A 1.9 kg servo motor hangs on this piece, which fixes it in a robot's elbow and lets a fitter tension its belt. Take the motor's axis as centre and its flange face as z = 0, with the shaft toward +z: the motor has a 60 mm square flange 8 thick, a pilot Ø50 × 3 and four Ø4.5 holes on Ø70 at 45°. The elbow's seat is also at z = 0, round a window of 70 × 64 (u × v) that the motor reaches through, with M5 threads at u ±24, v ±38. The belt pulls along u with about 200 N at peak torque, and its centre distance must adjust by ±2 mm; there is room for 80 × 90 on the seat. Output is 400 robots a year.

Motor and seat share one plane, so a flat plate can lie on the seat and hold the motor's flange from the shaft's side. It is laser-cut from 4 mm mild steel, which needs no tooling, and then tapped.

Four millimetres is enough for the motor: its 3 mm pilot stays within the Ø50.2 hole, and an M4 thread gets more than five turns. Screws 12 long, through the 8 mm flange, end flush with the plate.

The plate is 74 × 88. Across v it overlaps the window by 12 mm on each side, where the clamping screws sit. Their slots are 5.5 wide and run 4 mm along u, the line of the belt's pull, so sliding the plate tensions the belt without turning the motor. With 74 mm along u it moves ±2 mm within the 80 mm of room.

CAD program (build123d, mm):

```python
"""J4 motor plate, drawn in its place in the elbow: the motor's axis meets its flange face at (-104, -165.4, 0), u runs along y, v along z, and the shaft points to +x."""

import math
from typing import NamedTuple
from build123d import *

CENTRE = (0, 0)
PITCH = {3: 0.5, 4: 0.7, 5: 0.8, 6: 1, 8: 1.25, 10: 1.5, 12: 1.75}
TAP_DRILL = {3: 2.5, 4: 3.3, 5: 4.2, 6: 5, 8: 6.8, 10: 8.5, 12: 10.2}
CLEAR = {3: 3.4, 4: 4.5, 5: 5.5, 6: 6.6, 8: 9, 10: 11}
CAP = "ISO4762"
GRUB = "ISO4026"
DOWEL = "ISO2338"
DRILL_POINT = 140


def polar(r, angle, at=CENTRE):
    return at[0] + r * math.cos(math.radians(angle)), at[1] + r * math.sin(math.radians(angle))


def ring(d, count, start=0, at=CENTRE):
    return [polar(d / 2, start + 360 * k / count, at) for k in range(count)]


def grid(u, v, at=CENTRE):
    return [(at[0] + i * u, at[1] + j * v) for i, j in ((1, 1), (-1, 1), (-1, -1), (1, -1))]


class Bolts(NamedTuple):
    """Like screws or dowels: they bear at `seat` and enter the piece that holds them at `face`."""
    name: str
    kind: str
    size: int
    length: float
    axis: str
    spots: list
    seat: float
    face: float

    @property
    def way(self):
        return 1 if self.face > self.seat else -1

    @property
    def tip(self):
        return self.seat + self.way * self.length

    @property
    def thread_end(self):
        return self.tip + self.way * math.ceil(1.6 * PITCH[self.size])

    @property
    def drill_end(self):
        return self.tip + self.way * 2 if self.kind == DOWEL else self.thread_end + self.way * math.ceil(2 * PITCH[self.size])

    def shifted(self, u, v):
        return self._replace(spots=[(a + u, b + v) for a, b in self.spots])


class Servo(NamedTuple):
    """An AC servo motor with brake and absolute encoder; `plugs`: how far behind the flange its two sockets stand."""
    name: str
    rating: str
    flange: float
    pilot: float
    circle: float
    screw: int
    plate: float
    length: float
    cap: float
    shaft: float
    reach: float
    key: float
    end_screw: int
    plugs: tuple
    plug: float
    grams: int


class Pulley(NamedTuple):
    """An HTD pulley."""
    teeth: int
    pitch: int

    @property
    def d(self):
        return round(self.teeth * self.pitch / math.pi - {5: 1.144, 3: 0.762}[self.pitch], 2)

    @property
    def groove(self):
        return {5: 3, 3: 2}[self.pitch]

    @property
    def groove_circle(self):
        return self.d + self.groove - {5: 4.4, 3: 2.6}[self.pitch]


def belt_centres(small, large, length):
    rest = length - (small.teeth + large.teeth) * small.pitch / 2
    step = (large.teeth - small.teeth) * small.pitch / math.pi
    return round((rest + math.sqrt(rest ** 2 - 2 * step ** 2)) / 4, 1)


J4_MOTOR = Servo("J4", "600 W 220 V 1.91 N m 3000 rpm", 60, 50, 70, 4, 8, 130, 0, 14, 23, 5, 5, (34, 58), 16, 1900)
MOTOR_PLATE = 4
J4_PULLEYS = (Pulley(35, 5), Pulley(56, 5))
J4_BELT = 560
J4_MOTOR_AT = (-belt_centres(*J4_PULLEYS, J4_BELT), 0)
J4_MOTOR_FACE = -104
J4_PLATE = (74, 88)
SLOT_TRAVEL = 4
J4_PLATE_SCREWS = Bolts("J4 plate screw", CAP, 5, 12, "X", grid(24, 38, J4_MOTOR_AT), J4_MOTOR_FACE + MOTOR_PLATE, J4_MOTOR_FACE)
J4_MOTOR_SCREWS = Bolts("J4 motor screw", CAP, J4_MOTOR.screw, 12, "X", ring(J4_MOTOR.circle, 4, 45, J4_MOTOR_AT), J4_MOTOR_FACE - J4_MOTOR.plate, J4_MOTOR_FACE)
CUT = Mode.SUBTRACT
PLANES = {"X": Plane.YZ, "Y": Plane.XZ, "Z": Plane.XY}
WAYS = {"X": Vector(1, 0, 0), "Y": Vector(0, 1, 0), "Z": Vector(0, 0, 1)}


def point(axis, at, station):
    return {"X": (station, *at), "Y": (at[0], station, at[1]), "Z": (*at, station)}[axis]


def seated(axis, at, station, way=1, spin=0):
    """The place of something round whose own z runs along an axis."""
    return Plane(point(axis, at, station), x_dir=PLANES[axis].x_dir, z_dir=WAYS[axis] * way).location * Rot(0, 0, spin)


def tangents(circles):
    """The straight runs of a band laid anticlockwise round circles (u, v, radius); it passes inside those of negative radius."""
    runs = []
    for (u, v, r), (p, q, s) in zip(circles, circles[1:] + circles[:1]):
        out = math.degrees(math.atan2(q - v, p - u) - math.acos(max(-1, min(1, (r - s) / math.hypot(p - u, q - v)))))
        runs.append((polar(r, out, (u, v)), polar(s, out, (p, q)), out))
    return runs


def wrapped(circles, grow=0, at=CENTRE):
    """A sketch of arcs and their common tangents."""
    circles = [(u + at[0], v + at[1], max(r + grow, 0) if r >= 0 else r + grow) for u, v, r in circles]
    runs = tangents(circles)
    with BuildSketch() as sketch:
        with BuildLine():
            for (u, v, r), (_, come, before), (leave, arrive, after) in zip(circles, runs[-1:] + runs, runs):
                sweep = (after - before) % 360 if r > 0 else -((before - after) % 360)
                if r:
                    ThreePointArc(come, polar(r, before + sweep / 2, (u, v)), leave)
                if math.dist(leave, arrive) > 1e-4:
                    Line(leave, arrive)
        make_face()
    return sketch.sketch


def corners(points, grow=0, at=CENTRE):
    """A sketch through corners (u, v, radius), anticlockwise; grown or shrunk, it keeps a radius of 2 at least."""
    circles = []
    for a, (u, v, r), b in zip(points[-1:] + points, points, points[1:] + points[:1]):
        come, leave = Vector(u - a[0], v - a[1]).normalized(), Vector(b[0] - u, b[1] - v).normalized()
        side = 1 if come.cross(leave).Z > 0 else -1
        radius = max(r + side * grow, 2 if r else 0)
        centre = Vector(u, v) + (leave - come).normalized() * (radius - side * grow) / math.sqrt((1 + come.dot(leave)) / 2)
        circles.append((centre.X, centre.Y, side * radius))
    return wrapped(circles, at=at)


def oblong(u0, u1, v0, v1, r=0):
    (u0, u1), (v0, v1) = sorted((u0, u1)), sorted((v0, v1))
    return corners([(u1, v0, r), (u1, v1, r), (u0, v1, r), (u0, v0, r)])


def tablet(size, r, at=CENTRE):
    return oblong(at[0] - size[0] / 2, at[0] + size[0] / 2, at[1] - size[1] / 2, at[1] + size[1] / 2, r)


def disc(d, *spots):
    with BuildSketch() as sketch:
        with Locations(*(spots or [CENTRE])):
            Circle(d / 2)
    return sketch.sketch


def slots(spots, d, travel, angle=0):
    with BuildSketch() as sketch:
        with Locations(*spots):
            SlotCenterToCenter(travel, d, rotation=angle)
    return sketch.sketch


def pad(axis, sketch, a, b, taper=0, mode=Mode.ADD):
    """Extrudes a sketch from station a to b."""
    solid = extrude(sketch, abs(b - a), dir=(0, 0, 1), taper=taper, mode=Mode.PRIVATE)
    if (b - a) * PLANES[axis].z_dir.dot(WAYS[axis]) < 0:
        solid = solid.mirror(Plane.XY)
    add(solid.moved(Pos(point(axis, CENTRE, a)) * PLANES[axis].location), mode=mode)


def turned(axis, outside, inside=None, spots=(CENTRE,), mode=Mode.ADD):
    """Revolves what lies between two runs of (diameter, station) points."""
    inside = inside or [(0, outside[0][1]), (0, outside[-1][1])]
    profile = list(dict.fromkeys((d / 2, w) for d, w in outside + inside[::-1]))
    with BuildSketch() as sketch:
        Polygon(*profile, align=None)
    solid = revolve(sketch.sketch.rotate(Axis.X, 90), Axis.Z, mode=Mode.PRIVATE)
    with Locations(*[seated(axis, at, 0) for at in spots]):
        add(solid, mode=mode)


def drill_point(d):
    return d / 2 / math.tan(math.radians(DRILL_POINT / 2))


def tap(bolts, through=None):
    """The threads that take these screws: blind, or through to a station."""
    start, core, way = bolts.seat - bolts.way * 4 if bolts.kind == GRUB else bolts.face, TAP_DRILL[bolts.size], bolts.way
    blind = lambda: [(bolts.size, bolts.thread_end), (core, bolts.thread_end), (core, bolts.drill_end), (0, bolts.drill_end + way * drill_point(core))]
    turned(bolts.axis, [(bolts.size, start)] + (blind() if through is None else [(bolts.size, through)]), spots=bolts.spots, mode=CUT)


def pierced(outline, *openings):
    with BuildSketch() as sketch:
        add(outline)
        for opening in openings:
            add(opening, mode=CUT)
    return sketch.sketch


def motor_plate_flat(size, screws, motor, at):
    return pierced(tablet(size, 8, at), disc(motor.pilot + 0.2, at), slots(screws.spots, CLEAR[screws.size], SLOT_TRAVEL))


flat = motor_plate_flat(J4_PLATE, J4_PLATE_SCREWS, J4_MOTOR, J4_MOTOR_AT)
screws = J4_MOTOR_SCREWS

with BuildPart() as piece:
    pad(screws.axis, flat, screws.face, screws.face + screws.way * MOTOR_PLATE)
    tap(screws, screws.face + screws.way * MOTOR_PLATE)

result = piece.part
```
